Two microplates stand directly on this part, which warms them while it circles at 1.5 mm radius and up to 1,600 rpm. It must go from 20 to 70 °C within 15 minutes.

Positions are from its centre, y to the rear.

- Pillars below: 12 mm wide, M4 screws from above at (±75, ±30).
- Two plate holders on top, 99 × 147 mm, centred at x = ±53. Tapping screws of 2.9 mm come from below at (±6.7, −65.5), (±99.3, −65.5), (±27, 69), (±79, 69). Their inner rails cover x = 3.5 to 7.5 on each side.
- Film heater below: 190 × 112 mm, 72 W.
- Sensor block below: M2 screws from above at (±6.5, ±6.5).
- Earth terminal and cable clip below: M3 at (−5.5, 41), (5.5, 32).

A hand may press 50 N on an edge. Wiped with 70% ethanol. Room: 230 × 158 mm. 2,000 yearly.

Heat has to spread from a film to two whole plates, and every gram circles, so I chose aluminium: a laser-cut sheet, drilled, countersunk and black anodised.

**Size.** The holders together take 205 × 147 mm; the sheet is 214 × 150 mm.

**Thickness, 5 mm.** The sheet weighs 0.43 kg. Heating it by 50 K takes 0.433 × 0.9 × 50 = 19.5 kJ, or 4.5 minutes at 72 W without losses. That leaves time for the plates. It must also bear a 50 N push 45 mm beyond the pillars.

**Top face.** The M4 and M2 screws are countersunk flush, because plates and holder rails lie over them. An M4 head takes 2.25 mm of the thickness.

**Holes from below.** The holders' screws pass through 3.2 mm holes outside the heater's area. The two M3 threads go right through, but a holder's rail covers each one, so a spill cannot pour straight down them. Anodising insulates, so a circle 8 mm wide round the earth terminal's hole at (−5.5, 41) must be masked on the underside and stay bare metal.

The part in OpenSCAD (millimetres):

```openscad
// Platform.

$fn = 96;

PLATFORM = [214, 150, 5];
PLATFORM_R = 4;
NEST_XS = [-53, 53];
HOLDER_SCREWS = [[-46.3, -65.5], [46.3, -65.5], [-26, 69], [26, 69]];
// M3, each under a holder's rail
PLATFORM_EARTH = [-5.5, 41];
PLATFORM_CLIP = [5.5, 32];
CLAMP_SCREWS = [for (x = [-6.5, 6.5], y = [-6.5, 6.5]) [x, y]];
PILLARS = [for (x = [-75, 75], y = [-30, 30]) [x, y]];
// clearance hole and ISO 10642 head
SUNK_2 = [2.4, 4.5];
SUNK_4 = [4.5, 9];

PLATFORM_HOLES = [for (nest = NEST_XS, p = HOLDER_SCREWS) [nest + p[0], p[1]]];

eps = 0.01;

module hole(r, depth) {
    translate([0, 0, -depth - eps])
        cylinder(r = r, h = depth + 2 * eps);
}

// 90 degree countersink, its head at z = 0
module countersink(sunk, depth) {
    r = sunk[0] / 2;
    head_r = sunk[1] / 2;
    hole(r, depth);
    translate([0, 0, r - head_r])
        cylinder(r1 = r, r2 = head_r + eps, h = head_r - r + eps);
}

module platform() {
    difference() {
        translate([0, 0, -PLATFORM[2]])
            linear_extrude(PLATFORM[2])
                offset(r = PLATFORM_R)
                    square([PLATFORM[0] - 2 * PLATFORM_R, PLATFORM[1] - 2 * PLATFORM_R], center = true);
        for (p = PILLARS)
            translate(p) countersink(SUNK_4, PLATFORM[2]);
        for (p = CLAMP_SCREWS)
            translate(p) countersink(SUNK_2, PLATFORM[2]);
        for (p = PLATFORM_HOLES)
            translate(p) hole(1.6, PLATFORM[2]);
        for (p = [PLATFORM_EARTH, PLATFORM_CLIP])
            translate(p) hole(1.5, PLATFORM[2]);
    }
}

platform();
```
